The last housing of a robot arm carries a force sensor and passes 50 N and 10 Nm to the wrist. Measure from the end of the wrist's spigot, plus toward the tool. The spigot is 64 mm across, to g6, and 11.5 mm long, with eight radial M3 threads at −5.6 and a 3 mm pin standing 4.5 mm out at 28.5 mm radius, midway between two of them; the wrist's skin is 75 mm. A PTFE ring of 67.6 mm bore stands round the spigot from −8.65 back, and a rubber band, 75 mm outside, 1.2 mm thick and 6.6 mm wide, closes the gap between this ring and the housing's skin. The sensor is a disc of 66.9 mm, 7 mm thick, its upper face at 19.5, with eight M3 threads and a 3 mm pin hole on a 58 mm circle, the hole midway between two threads and in line with the wrist's pin; it comes wired, with a 50 mm circuit board above it, and goes in as one from the tool end. A 63 mm tool plate ends at 45.1, and a wiper seal of 67 mm outside closes the gap between it and the housing's mouth. An M8 connector, screwed in by its own M8 x 1 thread, points sideways at 9.5. Splashes occur. Output is 6,000 a year.

Nearly every surface is round about one axis, so the body is turned from 6061-T6 tube and then milled and drilled. It keeps the wrist's 75 mm skin.

The tool end is bored to 67 mm, which takes the sensor with 0.05 mm of play all round and, at its mouth, the seal. It stops at 38.6, so the tool plate stands 6.5 mm proud. The sensor rests on a shoulder at 19.5. Its eight screws enter from the wrist's side, through pockets, so the sensor goes in finished and no screw head lies under the tool plate. A 52 mm bore above clears the board by 1 mm.

At the wrist end a collar, 72.6 mm outside and cut down to 67 mm at its very end, slips over the spigot; its bore is 64 H7, measured after anodising. The thin end clears the PTFE ring by 0.3 mm all round. Eight radial screws on small flats press it down, and friction carries the load. The band lies over the screws, flush with the skin, and keeps splashes out. The pin enters a 3.1 mm hole and sets the angle.

A milled flat seats the connector, and the hole in it is tapped M8 x 1. Anodising protects the surface.

CAD program (build123d, mm):

```python
"""Tool body.

z = 0 lies inside the wrist, 54.5 mm from its spigot's end, and the tool is toward -z: a place in the brief is -54.5 - z.
The connector's M8 x 1 thread is drawn as a plain 8 mm hole.
"""

from math import acos, copysign, hypot, sqrt, tan
from build123d import *

TOOL_FACE = -99.6
RING_PLAY = 0.01
LEAD = 0.4
CLEARANCE = {2: 2.4, 3: 3.4, 4: 4.5, 6: 6.6, 8: 9}
NUT = {5: (8, 4.7), 6: (10, 5.2)}  # ISO 4032: across flats, height
PLATE_T, BOARD_T, HEAD_T, AIR_GAP = 2, 1.6, 3, 0.5
DOWEL_FIT = 0.02
KEY_SLOT_DEPTH = 5
TUBE_PRESS, TUBE_LIP = 0.02, 1
TAIL_FLANGE_T = 0.8
STROKE = 3
GUARD_GAP = 1


def stacked(s):
    """Works the wrist joint's levels out from its sizes. The tool body uses only r, port, pitch, port_face, flange_face and band_t."""
    s.deck = s.floor + s.floor_t
    s.race_z = s.floor - s.hat_t - s.race_w
    s.spline_top = s.spline_z + s.spline_w
    s.front_z = s.spline_z - 1 - s.bearing_w
    s.front_seal_z = s.front_z - s.preload_gap - s.seal_w
    s.rear_z = s.floor + 0.5
    s.rear_seal_z = s.rear_z + s.bearing_w + 0.5
    s.boss_top = s.rear_seal_z + s.seal_w + 1.2
    s.stator_top = s.stator_z + s.stack
    s.hub_z = s.stator_z - 0.5
    s.shaft_z, s.shaft_top = s.front_seal_z + 0.5, s.key_z + KEY_SLOT_DEPTH / 2
    s.spring_z = s.star_z - s.washer_t - s.spring_gap
    s.clip_z = s.star_z + s.star_t + s.washer_t
    s.pin_top = s.star_z + STROKE - 1
    s.pin_z = s.pin_top - s.pin_length
    s.plate_top = s.plate_z + PLATE_T
    s.nose_z = s.plate_z - NUT[s.coil_nose][1] - 0.8
    s.hub_top = s.plate_z - HEAD_T - AIR_GAP
    s.code_z = s.plate_top + HEAD_T + AIR_GAP
    s.board_z = s.plate_top + s.standoff
    s.board_top = s.board_z + BOARD_T
    s.tube_z, s.tube_top = s.flange_hub + TUBE_LIP, s.code_z + s.code_t
    s.tube_seat = s.tube_r - RING_PLAY - TUBE_PRESS
    s.tail_top = s.plate_top + TAIL_FLANGE_T
    s.guard_r, s.guards = s.star_tip + GUARD_GAP, {0: s.ring_top + 0.5, 270: s.star_z - 0.2}  # angle: lower edge
    s.wire_pitch = s.wire_d + 0.2
    s.out_seat = s.spline_top + s.out_grip - s.out_length
    s.notch_r = s.riser_r - 3.5
    return s


@stacked
class SMALL:
    name, torque, rated = "Small", 28, 14
    r, mouth, port, pitch, crotch, blend = 37.5, -45, 47.7, 99.7, (4, 1.5), 14
    rim, slope, crown, tilt, dome, bead_h = 25.5, 22, 57.5, 5, 300, 5
    pads = (126, 178, 0.6, 60), (134, 160, 1.1, 34)
    post_r, posts = 29.5, {60: 19, 180: 15, 300: 19}
    band_t, band_w = 1.2, 6.6
    port_face, port_bore, spoke_top, eye_r, port_wall = 56.2, 31.3, 43, 8, 1.4
    spokes, plug_way = (30, 90, 135, 225, 270, 330), 17
    floor, floor_t, boss_r, ring_top, plate_z, plate_dowels = -18, 5, 14.5, 4, 19, (30, 210)
    gear_r, hat_t, race_w, race_r, race_bore = 35, 2, 13, 27.5, 19.3  # size 14 strain wave gear
    spline_z, spline_w, spline_r, spline_pilot, tooth_r = -38, 6, 25, 2, 17.8
    screw, screws, gear_circle, gear_length, out_circle, out_length, out_grip = 3, 8, 32, 20, 22, 20, 6
    flange_face, flange_hub, flange_r = -54.5, -57.5, 28
    bearing, journal_r, inner_r, bearing_r, bearing_w, seal_r, seal_w = "6802", 7.5, 8.95, 12, 5, 10.5, 3
    preload_strip, preload_gap, preload_free = 0.3, 1.6, 2.9
    shaft_bore, cam_r, collar_r, press, tube_r, tube_bore = 5.5, 8.25, 8.8, 0.02, 5, 4.1
    key_z, key_length, tail, tail_inner, tail_r = 6, 8, "F6700", 5.9, 7.5
    stator_r, stator_bore, stator_z, stack, turns, rotor_bore = 25, 15, -6.5, 10, 4.5, 11
    star_z, star_t, star_bore, star_ring, star_tip, arm_root, arm_tip, arm_blend = 9.5, 1, 9, 13, 25.5, 7, 2, 4
    washer_t, clip_t, clip_w, clip_groove = 0.5, 1.2, 2.4, 8.5  # DIN 471 18
    spring_t, spring_gap, spring_free = 0.35, 0.5, 0.9
    brake_r, brake_angle, guide_w, pin_d, pin_head, pin_length, coil_r, coil_h, coil_nose = 28.5, 157.5, 7, 4, 4.5, 14.5, 4.5, 17, 5
    code_bore, code_r, code_t, head_r, head_w = 8.25, 14, 2, 22, 14
    standoff, disc_r, riser_r, wire_d, phase_d, phase_arch = 8, 33.5, 31.3, 1.6, 1.2, 8.5


SPIGOT_R, LIP_R, LIP_FLAT, LIP_FLAT_W, LIP_FLAT_R = 32, 33.5, 34.5, 6, 2.2
LIP_SEAT, LIP_SCREW, LIP_SCREWS, DOWEL_R = 5.5, 3.1, 8, 28.5  # band seat and screws, from the end of the skin
LIP_HOLE = 3.2
DOWEL_PRESS = (3 - DOWEL_FIT, 4)
DOWEL_SLIP = (3.1, 5)
PORT_SHOULDER = SMALL.pitch + SMALL.flange_face
TOOL_PROUD = 6.5
TOOL_ROOM, SENSOR_Z, SENSOR_T, SENSOR_R, SENSOR_CIRCLE = 26, -81, 7, 33.5, 29
SENSOR_SEAT, SENSOR_POCKET_W, SENSOR_POCKET = -60, 6, (22, 28.9)  # the sensor's screws go in from the wrist's side
SOCKET_Z, SOCKET_FLAT, SOCKET_FLAT_L = -64, 36.3, 13
ALONG_X, FLIP = Rot(0, 90, 0), Rot(180, 0, 0)  # turn a feature's z onto +x, or over
BASE = (Align.CENTER, Align.CENTER, Align.MIN)


def spaced(count, first=0):
    return [first + 360 * k / count for k in range(count)]


def circle_of(r, z, angles):
    return [Rot(0, 0, a) * Pos(r, 0, z) for a in angles]


def contour(corners):
    """Corners (u, v), (u, v, chamfer) or (u, v, 0, radius) of a closed outline, as (u, v, radius of the arc that ends there; + turns left)."""
    points = []
    for before, corner, after in zip(corners[-1:] + corners, corners, corners[1:] + corners):
        u, v, cut, radius = (*corner, 0, 0)[:4]
        if not (cut or radius):
            points.append((u, v, 0))
            continue
        a, b = ([w / hypot(p[0] - u, p[1] - v) for w in (p[0] - u, p[1] - v)] for p in (before, after))
        cut = cut or radius / tan(acos(a[0] * b[0] + a[1] * b[1]) / 2)
        points += [(u + a[0] * cut, v + a[1] * cut, 0), (u + b[0] * cut, v + b[1] * cut, copysign(radius, a[1] * b[0] - a[0] * b[1]))]
    return points


def section(corners, plane=Plane.XY):
    points, edges = contour(corners), []
    for (u0, v0, _), (u1, v1, radius) in zip(points[-1:] + points, points):
        a, b = Vector(u0, v0), Vector(u1, v1)
        if radius:
            sag = copysign(abs(radius) - sqrt(radius ** 2 - (b - a).length ** 2 / 4), radius)
            edges.append(Edge.make_three_point_arc(a, (a + b) / 2 + Vector(v1 - v0, u0 - u1).normalized() * sag, b))
        else:
            edges.append(Edge.make_line(a, b))
    return plane * Face(Wire(edges))


def spun(profile):
    """The solid that a profile of (r, z) corners sweeps about z."""
    return Solid.revolve(section(profile, Plane.XZ), 360, Axis.Z)


def turned(profile, at=Pos(), mode=Mode.ADD):
    add(at * spun(profile), mode=mode)


def ring_profile(inner, outer, low, high, cut=0):
    return [(inner, low, cut if inner else 0), (outer, low, cut), (outer, high, cut), (inner, high, cut if inner else 0)]


def drilled(places, d, depth):
    """Holes that enter each place along its -z."""
    add([at * spun(ring_profile(0, d / 2, -depth, 0)) for at in places], mode=Mode.SUBTRACT)


def lip_profile():
    """Band seat, lip and bore of the collar, measured toward the wrist from z = -99.7."""
    s, seat = SMALL, SMALL.r - SMALL.band_t
    return [(seat, s.port), (seat, s.port + LIP_SEAT), (LIP_R, s.port + LIP_SEAT), (LIP_R, s.port_face, LEAD), (SPIGOT_R, s.port_face, LEAD), (SPIGOT_R, PORT_SHOULDER)]


def lip_screws(r=LIP_FLAT):
    return [at * ALONG_X for at in circle_of(r, SMALL.port + LIP_SCREW, spaced(LIP_SCREWS, 180 / LIP_SCREWS))]


def lip_holes(at):
    """Flats and holes for the collar's radial screws, and the hole for the wrist's pin."""
    notch = [(LIP_FLAT + x, y * (LIP_FLAT_W / 2 + LIP_FLAT_R), 0, LIP_FLAT_R) for x, y in ((0, -1), (6, -1), (6, 1), (0, 1))]
    flat = Solid.extrude(section(notch, Plane.XY.offset(SMALL.port)), (0, 0, LIP_SEAT + 1))
    add([at * Rot(0, 0, a) * flat for a in spaced(LIP_SCREWS, 180 / LIP_SCREWS)], mode=Mode.SUBTRACT)
    drilled([at * screw for screw in lip_screws()], LIP_HOLE, LIP_FLAT - SPIGOT_R + 0.5)
    drilled([at * Pos(0, DOWEL_R, PORT_SHOULDER)], *DOWEL_SLIP)


TOOL_PORT = Pos(0, 0, -SMALL.pitch)
SOCKET = Pos(SOCKET_FLAT, 0, SOCKET_Z) * ALONG_X
SENSOR_TOP = SENSOR_Z + SENSOR_T
SENSOR_DOWEL, SENSOR_SCREWS = Pos(0, SENSOR_CIRCLE, SENSOR_TOP), spaced(8, 22.5)


def tool_body_profile():
    end = TOOL_FACE + TOOL_PROUD
    lip = [(r, z - SMALL.pitch, *cut) for r, z, *cut in [(SMALL.r, SMALL.port), *lip_profile()]]
    return [(SENSOR_R, end, LEAD), (SMALL.r, end, 2.5), *lip, (TOOL_ROOM, SMALL.flange_face), (TOOL_ROOM, SENSOR_TOP), (SENSOR_R, SENSOR_TOP)]


with BuildPart() as body:
    turned(tool_body_profile())
    lip_holes(TOOL_PORT)
    with BuildSketch(Plane.XY.offset(SENSOR_SEAT)):
        with Locations(circle_of(sum(SENSOR_POCKET) / 2, 0, SENSOR_SCREWS)):
            SlotCenterToCenter(SENSOR_POCKET[1] - SENSOR_POCKET[0], SENSOR_POCKET_W)
    extrude(amount=SMALL.flange_face - SENSOR_SEAT, mode=Mode.SUBTRACT)
    drilled(circle_of(SENSOR_CIRCLE, SENSOR_SEAT, SENSOR_SCREWS), CLEARANCE[3], SENSOR_SEAT - SENSOR_TOP)
    drilled([SENSOR_DOWEL * FLIP], *DOWEL_PRESS)
    with Locations(SOCKET * Pos(-1.5, 0)):
        Box(SOCKET_FLAT_L, SMALL.r, 3, align=BASE, mode=Mode.SUBTRACT)
    drilled([SOCKET], 8, SOCKET_FLAT - TOOL_ROOM + 1)

result = body.part
```
